This piece carries a posable table-top crab's lower leg from its shell. It stands upright, and 1,200 are needed a year.

- Datum: the hip pivot, x outward, y up.
- Hip: the shell is a level plate 3 mm thick with a 3.3 mm hole, split to the edge by a kerf-wide cut, its centre 3.1 to 3.4 mm from the edge. The leg turns about the hole's axis, at least 35° in all, and then stops.
- Knee: a level pivot at x 31.7, y −7.6. A clip grips a 3 mm plate there, with nubs that enter a 3.3 mm hole. Its slot root is 4.2 mm from the pivot. It must swing from 35° to 85° below x.
- Load: 0.17 N upward at the foot, about 50 mm out from the hip.
- Both joints go on by hand with at most 40 N and hold by friction.
- Partners' marks: one ring at the hip; two rings and an H at the knee.
- Use: indoors, dry to humid.

The clip fixes the thickness at 3 mm, so I laser-cut the leg from plywood. On edge and about 12 mm deep at mid-length, it hardly notices 8.5 N mm at the hip.

The hip end is a fork over the shell. Nubs 2.75 mm apart snap into the hole, whose split lets it give for their corners, 3.35 mm across, and lands 2.88 mm apart squeeze the plate and hold the pose. The slot root lies 4.3 mm from the pivot, about 1 mm past the shell's edge, so against a straight edge it stops the swing near 25° each way. Prongs that short would be stiff, so two kerf-wide cuts run 1.7 mm further, either side of the tongue that acts as the stop. Each ends in a 0.7 mm round hook, since a bare slit would start a crack.

At the knee, a straight edge 2.9 mm from the pivot lets the clip swing about 29° each way. A cut from hole to edge lets the rim give. Engraved rings and an H repeat the partners' marks.

CAD program (build123d, mm):

```python
"""Right upper leg."""

import math
from build123d import *

SHEET = 3
KERF = 0.15
MARK_DEPTH = 0.3
EYE_D = 3.3
NUB_GAP = 2.75  # between the flat crests of the two nubs
NUB_CREST = 1.5
NUB_RAMP = 0.65  # rises from the plate's face at 11 degrees
SQUEEZE = 0.12  # the lands are this much closer than the sheet is thick
LAND_LENGTH = 2.3  # from the pivot
SLOT = 3.15  # behind the lands the walls stand clear of the plate, so that the whole prong springs
STEP_LENGTH = 0.15  # of the steps behind nub and land
PRONG_TIP = 1.8  # from the pivot to where the lead-in is LEAD_IN deep on each side; this leg's prongs run on to 1.9
LEAD_IN = 0.3
EAR_WIDTH = 1
EAR_LENGTH = 2
EAR_SLANT = 20
EAR_REACH = (0.4, 0.6)  # past the root and past the wall
SPLIT_LENGTH = 4.5  # one pass of the beam splits each eye from its centre to the edge
RING_D = 2
SQUARE_SIDE = 2
TRIANGLE_SIDE = 2.3
CLIP_SIGN = (2.6, 1.8)
UPPER_LEG = [
    [(-1.9, 1.6), (-1.6, 3), (-0.4, 4.4), (3.2, 5.6), (9.2, 6.7), (15.2, 6.9), (20.2, 5.8), (25.3, 2.9), (31.5, -1.5), (34.6, -4.4), (36.8, -7.7)],
    [(36.8, -7.7), (36.6, -8.3)],
    [(36.6, -8.3), (29.9, -11.9)],
    [(29.9, -11.9), (29.3, -12.1), (28.6, -11.9)],
    [(28.6, -11.9), (24.7, -8.8), (20.8, -6.3)],
    [(20.8, -6.3), (16.6, -5.3), (12.6, -5.2), (7.1, -5.8), (2.6, -5.4), (-0.5, -4.2), (-1.7, -2.8), (-1.9, -1.6)],
    [(-1.9, -1.6), (-1.9, 1.6)],
]
KNEE = (31.7, -7.6)
KNEE_SPLIT = -60
HIP_SLOT_DEPTH = 4.3
HIP_RELIEF = 1.7  # two cuts carry the slot's walls on past its root, so that the prongs spring
HIP_HOOK_D = 0.7  # each curls outward at its end, where it would start a crack
UPPER_LEG_MARKS = [("ring", 3, 3.4, 0), ("ring", 27.1, -2.5, 0), ("ring", 25.5, -4.5, 0), ("clip", 28.9, -5.4, -42)]


def outline(runs):
    with BuildSketch() as sketch:
        with BuildLine():
            for run in runs:
                if len(run) == 2:
                    Line(*run)
                else:
                    Spline(*run)
        make_face()
    return sketch.sketch


def eye(at, split):
    """A pivot hole, split to the nearest edge."""
    with BuildSketch() as sketch:
        with Locations(at):
            Circle(EYE_D / 2)
            Rectangle(SPLIT_LENGTH, KERF, rotation=split, align=(Align.MIN, Align.CENTER))
    return sketch.sketch


def fork(at, heading, depth, ears=True):
    """The slot of a fork whose pivot is at a point, with its root that deep along the heading."""
    face, crest, land, wall = SHEET / 2, NUB_GAP / 2, (SHEET - SQUEEZE) / 2, SLOT / 2
    nub, throat = NUB_CREST / 2, -NUB_CREST / 2 - NUB_RAMP
    beyond = -2 * PRONG_TIP - throat
    with BuildSketch() as sketch:
        with BuildLine():
            Polyline(
                (beyond, 0), (beyond, face + 2 * LEAD_IN), (throat, face),
                (-nub, crest), (nub, crest), (nub + STEP_LENGTH, land),
                (LAND_LENGTH, land), (LAND_LENGTH + STEP_LENGTH, wall), (depth, wall), (depth, 0),
            )
            mirror(about=Plane.XZ)
        make_face()
        for way in (1, -1) if ears else ():
            end = (depth + EAR_REACH[0] - EAR_WIDTH / 2, way * (wall + EAR_REACH[1] - EAR_WIDTH / 2))
            with Locations(Location(end, way * EAR_SLANT) * Pos(X=(EAR_WIDTH - EAR_LENGTH) / 2)):
                SlotOverall(EAR_LENGTH, EAR_WIDTH)
    return sketch.sketch.moved(Location(at, heading))


def sign(kind):
    """One pairing mark, a beam wide. Rings pair the legs, triangles the claws, squares the swimmers; an H says that a clip goes between."""
    with BuildSketch() as sketch:
        if kind == "clip":
            with GridLocations(0, CLIP_SIGN[1], 1, 2):
                Rectangle(CLIP_SIGN[0], KERF)
            Rectangle(KERF, CLIP_SIGN[1])
        else:
            for grow, mode in ((KERF, Mode.ADD), (-KERF, Mode.SUBTRACT)):
                if kind == "ring":
                    Circle((RING_D + grow) / 2, mode=mode)
                elif kind == "square":
                    Rectangle(SQUARE_SIDE + grow, SQUARE_SIDE + grow, mode=mode)
                else:
                    RegularPolygon(TRIANGLE_SIDE / math.sqrt(3) + grow, 3, rotation=90, mode=mode)
    return sketch.sketch


def marks(table):
    """The pairing marks of a piece, on its upper face."""
    with BuildSketch(Plane.XY.offset(SHEET)) as sketch:
        for kind, x, y, turn in table:
            with Locations(Location((x, y), turn)):
                add(sign(kind))
    return sketch.sketch


def upper_leg_outline():
    return outline(UPPER_LEG) - fork((0, 0), 0, HIP_SLOT_DEPTH, ears=False)


with BuildPart() as leg:
    extrude(upper_leg_outline(), SHEET, dir=(0, 0, 1))
    with BuildSketch():
        with Locations((HIP_SLOT_DEPTH, 0)), GridLocations(0, SLOT - KERF, 1, 2):
            Rectangle(HIP_RELIEF, KERF, align=(Align.MIN, Align.CENTER))
        with Locations((HIP_SLOT_DEPTH + HIP_RELIEF, 0)), GridLocations(0, SLOT - 2 * KERF + HIP_HOOK_D, 1, 2):
            Circle(HIP_HOOK_D / 2)
    extrude(amount=SHEET, mode=Mode.SUBTRACT)
    extrude(eye(KNEE, KNEE_SPLIT), SHEET, mode=Mode.SUBTRACT)
    extrude(marks(UPPER_LEG_MARKS), -MARK_DEPTH, mode=Mode.SUBTRACT)

result = leg.part
```
